Close the back of a rover's electronics box against dust. The box is serviced from its left side and its lid, so this side can stay shut for good, and the club wants it smooth, with no screw heads.

Datum: the middle of the box, at the deck's top. Two aluminium posts, 30 wide with 2 mm rounded corners and an 8.2 mm slot down the face, stand at 157 mm to each side. A rail of the same bar joins them right under the lid. All three rear faces are flush. The lid's underside is at 193 mm.

A bundle of leads from the chassis, about 12 mm thick, enters 50 mm to the right of the middle and 16 mm up. It shakes with the rover, and someone may tug it with 50 N. Inside, the electronics tray begins 50 mm in from the posts' rear faces, with its top 12 mm up. Temperatures follow the room and the warm electronics. One panel is required.

With no screws allowed, the panel is bonded to the posts and the rail with elastic acrylic tape. That makes aluminium the natural sheet: it expands as the posts do, so warming puts little shear into the tape.

It is a flat rectangle, 344 x 193, covering both posts to their outer edges and ending under the lid. Between slots and rounded corners the posts offer 2 × 17.8 × 193 = 6,900 mm² of flat for tape. A sideways tug of 50 N at the leads' hole, spread over that alone, is 0.007 MPa of shear.

The sheet carries nothing else, so 1 mm is enough and weighs about 180 g.

The only opening is a 16 mm hole at the leads' position, for a rubber grommet with a 1 mm groove and a 13 mm bore. The blank is cut by laser and anodised grey.

The panel can't hold a straight tug: the 12 mm bundle slides in the 13 mm bore, and by itself that lets the 50 N reach the plugs inside. The tray's designer is asked for two 5 mm holes, 16 mm apart astride the bundle and 60 mm straight in from the panel, which is 10 mm in from the tray's edge. A cable tie through them holds the bundle down and passes the pull to the tray.

Nor is the back dust-tight with tape on the posts alone. Between them that leaves the panel's edges bare for 284 mm at the deck and under the lid, and the bore is open round the leads. So a run of the same tape along the rail closes the top, with a dab of neutral-cure silicone at each end, where the post's rounded corner leaves a groove behind the tape. The same silicone closes the foot and, once the leads are tied, the bore.

The model, in FreeCAD:

```python
"""Rear panel, seen from behind: x to the right from the box's middle, y up from the ground, so the deck's top is at y = 262. z = 0 is the face toward the posts."""

import FreeCAD as App
import Part
from FreeCAD import Vector

TOP_Z = 235
TOP_T = 3
RAIL = 20
DECK_T = 4
RAIL_Z = TOP_Z + TOP_T
DECK_Z = RAIL_Z + RAIL + DECK_T
BAR = 30
POST_X = 157
BOX_TOP = 455
SKIN_T = 1
GROMMET_D = 16
REAR_LEAD_AT = (50, 278)
BOX_X = POST_X + BAR / 2

# Taped to the posts and the rail; silicone seals the foot, the rail's ends and the grommet's bore
panel = Part.makeBox(2 * BOX_X, BOX_TOP - DECK_Z, SKIN_T, Vector(-BOX_X, DECK_Z, 0))
panel = panel.cut(Part.makeCylinder(GROMMET_D / 2, SKIN_T, Vector(*REAR_LEAD_AT, 0)))

result = panel
Part.show(result)
```
